A toy robot's left hand is a closed, fixed fist in two shells, and this is the shell facing away from the body; 100,000 are needed a year. The forearm closes round the wrist in two halves, and its 2 mm end wall leaves an opening 22.3 mm front to back and 16.2 mm across, centred on the fist's seam, from which a child's 50 N pull must not draw the hand. With the outside of that end wall and the seam as datum, one 2.2 mm screw comes from the inner shell, 8.5 mm below the wall and 3 mm behind the centre, and the inner shell brings a locating lip 0.92 mm thick and 1.2 mm high.

The forearm closes round the wrist, so the fist needs no fastener of its own there. A flange stands inside the end wall and overlaps the opening by 1.65 mm at front and back. This shell's half of the pull, 25 N, shears two strips of 6.4 × 1.55 mm: 1.3 MPa.

ABS takes knocks and moulds the knuckles and cuff in one shot. The shell has 2 mm walls, a little more at the cuff, is up to 33 mm wide and reaches about 16 mm out from the seam. Four rounded fingers, the cuff and a round stud on the back of the hand all draw away from the seam, so the mould needs no slides. Solid fingers would be about 4.7 mm thick, and solid studs on the back and on the thumb's side 3.7 mm: they would cool slowly and leave sink marks where the hand is seen. So each finger has a hollow 3.2 mm across and 10.6 mm deep, cored from the seam along its middle. The stud on the thumb's side, which the seam halves, has a half-round hollow open to the seam, 8 mm across to reach under the stud's wide foot, and 1.7 mm deep in the middle. The stud on the back has a hollow 8 mm across and 1 mm deep, and 1.7 mm deep over the middle 4 mm. The screw's boss stands in part of it, and the pilot hole goes 1 mm deeper there to thin the rest. This leaves walls of about 2 mm at the fingers and studs: 1.5 mm at the least, round the foot of the back's stud, and at most 2.7 mm, under the pilot hole.

The single screw bites into a boss with a 1.75 mm pilot hole. A step round the rim takes the other shell's lip with 0.1 mm of clearance, which keeps the seam even although there's only one screw. The hollows break this step for about 3.4 mm at each finger and 7 mm at the thumb's stud; the rest of it guides the lip. The gate is on the wrist flange, out of sight.

The model, in CadQuery:

```python
"""Fist outer left."""

import math
import cadquery as cq

FACE = cq.Plane.named("XZ")
SIDE = cq.Plane.named("YZ")
WALL = 2.0
PIN_DRAFT = 0.7
BORE_DRAFT = 0.6
LIP, LIP_HEIGHT, PLAY = 0.92, 1.2, 0.1
PILOT, BOSS = 1.75, 4.6  # diameters for the thread-forming screw


def both(half):
    """The whole outline from its half."""
    return half + [(-u, v, r) for u, v, r in reversed(half) if u]


def oblong(u0, u1, v0, v1, radius=0):
    return [(u0, v0, radius), (u1, v0, radius), (u1, v1, radius), (u0, v1, radius)]


FIST_OUTLINE = both([(13.6, -0.2, 2), (16, -11, 12), (14.4, -22, 4)])
FIST = [(0, FIST_OUTLINE, 0), (10.4, 0.25, 5), (14.6, both([(10.6, -1, 2), (12.4, -10, 10), (10.6, -17.4, 3)]), 3)]
WRIST, FINGERS, FINGER_R, FIST_SCREW = (8, 11, 2.1), (-10.8, -3.6, 3.6, 10.8), 3.9, (3, -8.5)


def ring(workplane, outline):
    """The outline drawn on a workplane as a wire with rounded corners."""
    points = [cq.Vector(u, v) for u, v, _ in outline]
    corners = []
    for before, point, after, (*_, radius) in zip(points[-1:] + points, points, points[1:] + points[:1], outline):
        if not radius:
            corners.append((point,))
            continue
        back, ahead = (before - point).normalized(), (after - point).normalized()
        half = back.getAngle(ahead) / 2
        run = min(radius / math.tan(half), 0.48 * (before - point).Length, 0.48 * (after - point).Length)
        sag = run * (1 - math.sin(half)) / math.cos(half)
        corners.append((point + back * run, point + (back + ahead).normalized() * sag, point + ahead * run))
    wire = workplane.moveTo(corners[0][0].x, corners[0][0].y)
    for corner, following in zip(corners, corners[1:] + corners[:1]):
        if len(corner) == 3:
            wire = wire.threePointArc(corner[1], corner[2])
        wire = wire.lineTo(following[0].x, following[0].y)
    return wire.close()


def inset(outline, amount):
    """The outline moved inward; outward if the amount is negative."""
    points = [cq.Vector(u, v) for u, v, _ in outline]
    sense = math.copysign(1, sum(a.cross(b).z for a, b in zip(points, points[1:] + points[:1])))
    moved = []
    for before, point, after, (*_, radius) in zip(points[-1:] + points, points, points[1:] + points[:1], outline):
        come, go = (point - before).normalized(), (after - point).normalized()
        shift = cq.Vector(0, 0, sense).cross(come + go) * (amount / (1 + come.dot(go)))
        bend = math.copysign(1, sense * come.cross(go).z)
        moved.append((point.x + shift.x, point.y + shift.y, radius and max(radius - bend * amount, 0.3)))
    return moved


def between(first, second, share):
    """A level part of the way from one level to another."""
    mix = lambda p, q: p + (q - p) * share
    return mix(first[0], second[0]), [tuple(map(mix, a, b)) for a, b in zip(first[1], second[1])]


def is_flat(face):
    normal, center = face.normalAt(), face.Center()
    return all(abs(normal.dot(v.Center() - center)) < 1e-5 for v in face.Vertices())


def form(levels, wall=0):
    """A drafted body lofted through its levels and blended at each; with a wall, the room inside it."""
    stations = []
    for k, (height, outline, _) in enumerate(levels):
        outline = outline if isinstance(outline, list) else inset(levels[0][1], outline)
        drop = wall * (0 if k == 0 else 1 if k == len(levels) - 1 else 0.4)
        stations.append((height - drop, inset(outline, wall) if wall else outline))
    steps = [[cq.Vector(q[0] - p[0], q[1] - p[1], b[0] - a[0]) for p, q in zip(a[1], b[1])] for a, b in zip(stations, stations[1:])]
    lengths = [sum(v.Length for v in step) / len(step) for step in steps]

    def section(station):
        return ring(cq.Workplane("YZ", origin=(station[0], 0, 0)), station[1]).val()

    first = last = section(stations[0])
    lofts = []
    for k, station in enumerate(stations[1:], 1):
        radius, top = levels[k][2] - wall, k == len(levels) - 1
        path = [station]
        if radius > (0.9 if wall else 0):
            if top:
                turn = max(math.pi / 2 - v.getAngle(cq.Vector(0, 0, 1)) for v in steps[k - 1])
            else:
                turn = max(v.getAngle(w) for v, w in zip(steps[k - 1], steps[k]))
            run = radius * math.tan(turn / 2)
            start = between(station, stations[k - 1], min(run / lengths[k - 1], 0.46))
            end = (station[0], inset(station[1], run)) if top else between(station, stations[k + 1], min(run / lengths[k], 0.46))
            path = [start, between(between(start, end, 0.5), station, 0.5), end]
        wires = [section(s) for s in path]
        lofts.append(cq.Solid.makeLoft([last, wires[0]], True))
        if len(wires) > 1:
            lofts.append(cq.Solid.makeLoft(wires))
        last = wires[-1]
    sides = [f for loft in lofts for f in cq.Workplane(obj=loft).faces("not |X").vals()]
    faces = [cq.Face.makeFromWires(f.outerWire()) if is_flat(f) else f for f in sides]
    faces += [cq.Face.makeFromWires(first), cq.Face.makeFromWires(last)]
    return cq.Workplane(obj=cq.Solid.makeSolid(cq.Shell.makeShell(faces)))


def turned(plane, spot, profile):
    """A profile of (radius, height) or (radius, height, corner radius) revolved about the plane's normal at a spot."""
    section = cq.Plane(plane.toWorldCoords(spot), xDir=plane.xDir, normal=plane.xDir.cross(plane.zDir))
    return ring(cq.Workplane(section), [(*p, 0)[:3] for p in profile]).revolve(360, (0, 0), (0, 1))


def post(spot, d, root, tip, blend=0):
    """A round post or core pin of diameter d at its tip, drafted toward its root."""
    flare = abs(tip - root) * math.tan(math.radians(PIN_DRAFT))
    return turned(SIDE, spot, [(0, root), (d / 2 + flare, root), (d / 2, tip, blend), (0, tip)])


def boss(spot, reach=50):
    """A boss for a thread-forming screw, with a tapered pilot hole."""
    r, deep, slope = PILOT / 2, 8 * PILOT, math.tan(math.radians(BORE_DRAFT))
    hole = [(r + 0.3, 0), (r + 0.04, 0.3), (r + 0.04 - deep * slope, deep), (0, deep), (0, reach)]
    return turned(SIDE, spot, hole + [(BOSS / 2 + reach * slope, reach), (BOSS / 2, 0)])


def rebate(room):
    """The step that takes the other half's lip."""
    rim = room.faces("<X").val().outerWire()  # the inner edge of the parting face
    return cq.Workplane("YZ").add(rim.offset2D(LIP + PLAY)[0]).toPending().extrude(LIP_HEIGHT + PLAY)


def fist_form(wall=0):
    half_x, half_y, neck = WRIST
    wrist = form([(0, oblong(-half_y, half_y, -6, neck + 1.6 + 2 * wall, 0.5), 0), (half_x, 0.15, 0)], wall)
    return form(FIST, wall).union(wrist)


def fist_skin():
    half_x, half_y, neck = WRIST
    deep = half_x - 1.6
    flange = form([(0, oblong(-half_y - 1.8, half_y + 1.8, neck + 0.15, neck + 1.7), 0), (deep, deep * math.tan(math.radians(PIN_DRAFT)), 0)])  # wrist flange
    flank = FIST[1][0]
    cuff = form([(0, oblong(-15, 15, -3.4, -0.9, 0.8), 0), (flank - 1, 0.12, 0), (flank + 2.4, oblong(-12.9, 12.9, -3.2, -1.2, 0.6), 0)])  # cuff
    skin = fist_form().union(flange).union(cuff)
    for y in FINGERS:
        skin = skin.union(post((y, -21.4 + 0.08 * abs(y)), 2 * FINGER_R - 0.9, 0, 12.6, blend=3.2))
    # the studded plate on the thumb's side
    plate = turned(FACE, (0, -14.5), [(0, 13), (5.8, 13), (5.4, 16.3), (3.8, 16.3), (3.5, 17.2, 0.4), (0, 17.2)])
    plate = plate.intersect(cq.Workplane("XY").box(10, 20, 25, centered=False).translate((0, -20, -25)))
    back_plate = turned(SIDE, (0, -9), [(0, 13.4), (5.4, 13.4), (5, 15.4), (3.4, 15.4), (3.1, 16.3, 0.4), (0, 16.3)])
    return skin.union(plate).union(back_plate)


def fist_hollows():
    """What thins the outer half's fingers and studs to about 2 mm; all of it draws toward the seam."""
    fingers = [post((y, -21.4 + 0.08 * abs(y)), 3.2, 0, 10.6) for y in FINGERS]
    thumb_stud = turned(FACE, (0, -14.5), [(0, 12), (4, 12), (4, 14.3), (1.5, 15.2), (0, 15.2)])
    back_stud = turned(SIDE, (0, -9), [(0, 12), (4.1, 12), (4, 13.6), (2.1, 13.6), (2, 14.3), (0, 14.3)])  # deepens the screw's pilot hole too
    return [*fingers, thumb_stud, back_stud]


def make_fist_outer_left():
    room = fist_form(WALL)
    cavity = room.union(rebate(room))
    for hollow in fist_hollows():
        cavity = cavity.union(hollow)
    cavity = cavity.cut(boss(FIST_SCREW))
    return fist_skin().cut(cavity)


result = make_fist_outer_left()
```
